- Absorbs engine noise inside a lockable service door. The set may make 75 dB(A) at 7 m.
- Datum: the middle of the leaf, and the inner face of its skin. The room is 372 wide between two stiffeners and 50 deep to a perforated liner, whose end lips stand 1,212 apart.
- The lock is fitted first. Its frame, 245 x 145 with 10 mm corners, is centred 7.5 above the middle, and its bowl reaches 36 from the skin.
- A lock rod of 16 mm runs the full height, 88 to one side of the middle, with its axis 18 from the skin. It turns by 90° and must not rub. The liner's lips are notched for it, 32 wide and 38 deep.
- The air reaches about 60 °C beside a diesel engine, so the lining must not feed a fire.
- Two doors a set, 400 a year.

The whole cavity should be filled, but a lock and a turning rod already stand in it. The slab therefore goes in over them, with its recesses open towards the skin.

It measures 372 x 1,210 x 50, so it fits snugly between the stiffeners and has 1 mm at each end inside the liner's lips.

The rod's groove is 32 wide and 38 deep, the same as the notches in the lips. It leaves 8 mm either side of the rod and 12 behind it, so the foam cannot drag on it. The lock's pocket follows its frame, 245 x 145, and at 38 deep clears the bowl by 2. Behind both recesses 12 mm of foam remains, so the lining is nowhere cut through.

I use flame-retardant acoustic foam because of the engine. A band knife cuts the slab square, and a router sinks groove and pocket, which needs no tool at 400 a year. It is glued to the skin.

The part in OpenSCAD (millimetres):

```openscad
// Narrow door wool.

$fn = 96;

HEIGHT = 1735;
MIDDLE = HEIGHT / 2;
SKIN = 2;
OPENING = [698, 2102];
WOOL = 50;
LINING_L = 1210;
GAP = 4;
DOOR_DEPTH = 40;
MEETING_X = 1500;
NARROW_X = [MEETING_X + GAP / 2, OPENING[1] - GAP];
STILE_W = 54;
STILE_INSET = 85;
NARROW_STILES = NARROW_X[1] - NARROW_X[0] - 2 * STILE_INSET;  // from middle to middle
LOCK_AT = [1800, 875];
LOCK_SIZE = [245, 145];
ROD_X = 1712;
ROD_D = 16;
eps = 0.01;

NARROW_MIDDLE = (NARROW_X[0] + NARROW_X[1]) / 2;
ROD_IN_WOOL = ROD_X - NARROW_MIDDLE;
LOCK_IN_WOOL = [LOCK_AT[0] - NARROW_MIDDLE, LOCK_AT[1] - MIDDLE];

// A rectangle in x and z, extruded along y.
module pad(span, size, place = [0, 0], radius = 0) {
    translate([place[0], span[1], place[1]])
        rotate([90, 0, 0])
            linear_extrude(span[1] - span[0])
                offset(r = radius)
                    offset(delta = -radius)
                        square(size, center = true);
}

module make_door_wool(stiles) {
    pad([0, WOOL], [stiles - STILE_W, LINING_L]);
}

difference() {
    make_door_wool(NARROW_STILES);
    pad([-eps, DOOR_DEPTH - SKIN], [2 * ROD_D, LINING_L + 2 * eps], [ROD_IN_WOOL, 0]);
    pad([-eps, DOOR_DEPTH - SKIN], LOCK_SIZE, LOCK_IN_WOOL, 10);
}
```
